This is the arm between the handle and the drive pinion of a bench-mounted wax mill. Datum: the collar on the pinion against which it seats, measured outward along the axis.
- Pinion hub: 37.96 mm diameter, 29 mm long, with a key 10 mm wide and 3 mm proud.
- An end washer, 43 mm across, stands at 30.7 mm and keeps the arm on; the arm shouldn't rattle on the hub.
- Another shaft's end, 85 mm from the axis, comes to 1.7 mm short of the datum. The arm must sweep past it.
- Grip spindle: 14 mm shank with an M12 thread, 20 mm long including its relief.
- Turning takes about 14 N m; the hand should feel no more than 65 N, on a radius of 270 mm at most.
- In a jam, 250 N on the grip.
- Painted; 1,000 a year, no costly dies.

14 N m at 65 N needs at least 215 mm, so the radius is 240 mm, which brings the force to 58 N.

Sand-cast iron suits the shape. The arm tapers from 44 to 32 mm wide and is 19 mm thick, with a 5 mm recess on its inner side that evens the section for casting. The outside drafts 2° from a parting 15 mm up. In a jam, bending at the recess's start is 250 x 195 / 4990 = 10 MPa.

The hub is 54 mm across and 30 mm long, 0.7 mm short of the washer. Its keyway faces the arm, where there is most iron behind it, and an M8 set screw opposite takes up the play. The arm starts 1 mm out from the datum, so it clears the other shaft by 2.7 mm, and steps out 8 mm toward the grip. A 42 mm boss there gives the spindle its full thread.

CAD program (FreeCAD, mm):

```python
"""Crank."""

import math

import FreeCAD as App
import Part
from FreeCAD import Vector

ROLLER_L = 310
EDGE_R = 2
SMALL_KEY, LARGE_KEY, KEY_ROOM = (8, 7, 4), (10, 8, 5), 0.3  # DIN 6885, for shafts to 30 and to 38: width, height and depth of the seat
PINION_HUB_D = 38
CRANK_R = 240
CRANK_DRAFT = 2
CRANK_PARTING = 15
HUB_D, HUB_L, BOSS_D, BOSS_TOP = 54, 30, 42, 29
ARM_T, ARM_ROOT_W, ARM_TIP_W, ARM_IN, OFFSET, BEND = 19, 44, 32, 1, 8, (100, 190)
RECESS, RECESS_DEPTH, RIB, BLEND_R = (45, 210), 5, 7, 15
THREAD_D = 12


def key_size(diameter):
    return SMALL_KEY if diameter <= 30 else LARGE_KEY


def keyway_top(bore):
    _, height, sunk = key_size(bore)
    return bore / 2 + height - sunk + KEY_ROOM


def keyed_bore(bore):
    width = key_size(bore)[0]
    keyway = Part.makeBox(keyway_top(bore), width, ROLLER_L, Vector(0, -width / 2, -ROLLER_L / 2))
    return Part.makeCylinder(bore / 2, ROLLER_L, Vector(0, 0, -ROLLER_L / 2)).fuse(keyway)


def arm_band(low, high):
    """The arm's offset, seen from its edge, between two heights at the hub."""

    def point(x, z):
        return Vector(x, HUB_D, z)

    def bend(z):
        curve = Part.BSplineCurve()
        curve.interpolate(
            Points=[point(BEND[0], z), point(BEND[1], z + OFFSET)],
            InitialTangent=Vector(1, 0, 0),
            FinalTangent=Vector(1, 0, 0),
        )
        return curve.toShape()

    hub_end = Part.makePolygon([point(BEND[0], low), point(0, low), point(0, high), point(BEND[0], high)])
    boss_end = Part.makePolygon(
        [
            point(BEND[1], high + OFFSET),
            point(CRANK_R, high + OFFSET),
            point(CRANK_R, low + OFFSET),
            point(BEND[1], low + OFFSET),
        ]
    )
    outline = Part.Wire(hub_end.Edges + [bend(high)] + boss_end.Edges + [bend(low)])
    return Part.Face(outline).extrude(Vector(0, -2 * HUB_D, 0))


def crank_casting(stock=0):
    """Arm, hub and boss, drafted both ways from the parting, with stock on the bosses."""
    draft = math.tan(math.radians(CRANK_DRAFT))
    side = math.atan((ARM_ROOT_W - ARM_TIP_W) / 2 / CRANK_R)  # angle of the arm's sides to its axis

    def half(x):
        return (ARM_ROOT_W + (ARM_TIP_W - ARM_ROOT_W) * x / CRANK_R) / 2

    def plan(a, b, rib):
        return [(a, rib - half(a)), (b, rib - half(b)), (b, half(b) - rib), (a, half(a) - rib)]

    def mouth(z, corner_r=8, taper=8):
        """Outline of the recess at a height, its corners rounded about fixed centres."""
        radius = corner_r - z * math.tan(math.radians(taper))
        centres = plan(RECESS[0] + corner_r, RECESS[1] - corner_r, RIB - 1 + corner_r / math.cos(side))
        slant = math.degrees(side)
        angles = [(180, 270 + slant), (270 + slant, 360), (0, 90 - slant), (90 - slant, 180)]
        arcs = [
            Part.makeCircle(radius, Vector(x, y, z), Vector(0, 0, 1), start, end)
            for (x, y), (start, end) in zip(centres, angles)
        ]
        edges = []
        for arc, following in zip(arcs, arcs[1:] + arcs[:1]):
            edges += [arc, Part.makeLine(arc.Vertexes[-1].Point, following.Vertexes[0].Point)]
        return Part.Wire(edges)

    def arm_outline(z):
        """Outline of the drafted arm at a height."""
        inset = abs(z - CRANK_PARTING) * draft
        corners = [Vector(x, y, z) for x, y in plan(inset, CRANK_R - inset, inset / math.cos(side))]
        return Part.makePolygon(corners + corners[:1])

    recess = Part.makeLoft([mouth(0), mouth(CRANK_PARTING)], True, True)
    recess = recess.common(arm_band(-ARM_T, ARM_IN + RECESS_DEPTH))
    floor_edges = [e for e in recess.Edges if e.BoundBox.ZMin > 1 and e.BoundBox.XLength > 1]
    recess = recess.makeFillet(EDGE_R, floor_edges)

    heights = (CRANK_PARTING - ARM_T, CRANK_PARTING, CRANK_PARTING + ARM_T)
    arm = Part.makeLoft([arm_outline(z) for z in heights], True, True)
    crank = arm.common(arm_band(ARM_IN, ARM_IN + ARM_T)).cut(recess)

    for x, diameter, low, high in ((0, HUB_D, -stock, HUB_L + stock), (CRANK_R, BOSS_D, ARM_IN + OFFSET - 1, BOSS_TOP + stock)):
        radius = diameter / 2
        down, up = CRANK_PARTING - low, high - CRANK_PARTING
        lower = Part.makeCone(radius - down * draft, radius, down, Vector(x, 0, low))
        upper = Part.makeCone(radius, radius - up * draft, up, Vector(x, 0, CRANK_PARTING))
        crank = crank.fuse(lower).fuse(upper)
    crank = crank.removeSplitter()

    blend_edges = [
        e
        for e in crank.Edges
        if e.Length < ARM_T
        and e.BoundBox.ZLength > 0.9 * e.Length
        and abs(e.CenterOfMass.y) > ARM_TIP_W / 2 - 0.5
    ]
    return crank.makeFillet(BLEND_R, blend_edges)


thread = Part.makeCylinder(THREAD_D / 2, HUB_L, Vector(CRANK_R, 0, 0))
set_screw = Part.makeCylinder(4, HUB_D, Vector(0, 0, HUB_L / 2), Vector(-1, 0, 0))  # M8 set screw

result = crank_casting().cut(keyed_bore(PINION_HUB_D)).cut(thread).cut(set_screw)
Part.show(result)
```
